Please design the rail that runs across under the oven's floor. Each oven has three, so we need 1,800 a year.

The floor is a 2 mm steel sheet, 626 mm wide, and the rails must stiffen it from below. It has 8 mm holes above the foot studs. Nothing may stick out past the 635 mm wide housing.

The front and rear rails each carry two rubber feet, 282 mm either side of the rail's middle. A foot has a neck of 36 mm diameter and an M6 stud that stands 8 mm above it. The middle rail has no feet. A loaded oven weighs up to 130 kg, which puts on average 130 × 9.81 / 4 = 319 N on each foot. The feet are screwed in from below after painting, when the rail's upper side can't be reached. The room is clean and dry.

A flat strip would stiffen the floor little and leave no room for a nut above the foot. So the rail is a shallow channel, open upward, whose two edges are welded to the floor. Together they make a closed box. It is 1.5 mm DC01 steel, laser cut with two bends, and powder coated with the base.

The 8 mm height comes from the foot's stud, which ends level with the channel's edges. Inside there are 6.5 mm, enough for a clinch nut 4 mm high. The nuts are pressed into 8.7 mm holes 282 mm from the middle, so the feet screw in without anyone holding a nut. Of the 35 mm width, 29 mm lies flat between the bends, and this backs about 90% of the area of the foot's 36 mm neck.

Length is 626 mm, the floor's full width. The middle rail has the same two holes and leaves them empty, so the shop makes one part instead of two.

CAD program (CadQuery, mm):

```python
"""Rail."""

import cadquery as cq

FOOT_X = 282
RAIL_W, RAIL_H, RAIL_L, RAIL_T = 35, 8, 626, 1.5

CLINCH = {3: (4.2, 6.3, 1.5), 4: (5.4, 7.9, 2), 5: (6.4, 8.7, 2), 6: (8.7, 11, 4)}  # shank, body, body's height

channel = (
    cq.Workplane("XY")
    .box(RAIL_L, RAIL_W - 2 * RAIL_T, RAIL_H, centered=(True, True, False))
    .faces("<Z").edges("|X").fillet(RAIL_T)
    .translate((0, 0, RAIL_T))
)

rail = (
    cq.Workplane("XY")
    .box(RAIL_L, RAIL_W, RAIL_H, centered=(True, True, False))
    .faces("<Z").edges("|X").fillet(2 * RAIL_T)
    .cut(channel)
    .faces("<Z").workplane(origin=(0, 0, 0))
    .pushPoints([(-FOOT_X, 0), (FOOT_X, 0)])
    .hole(CLINCH[6][0])
)

result = rail
```
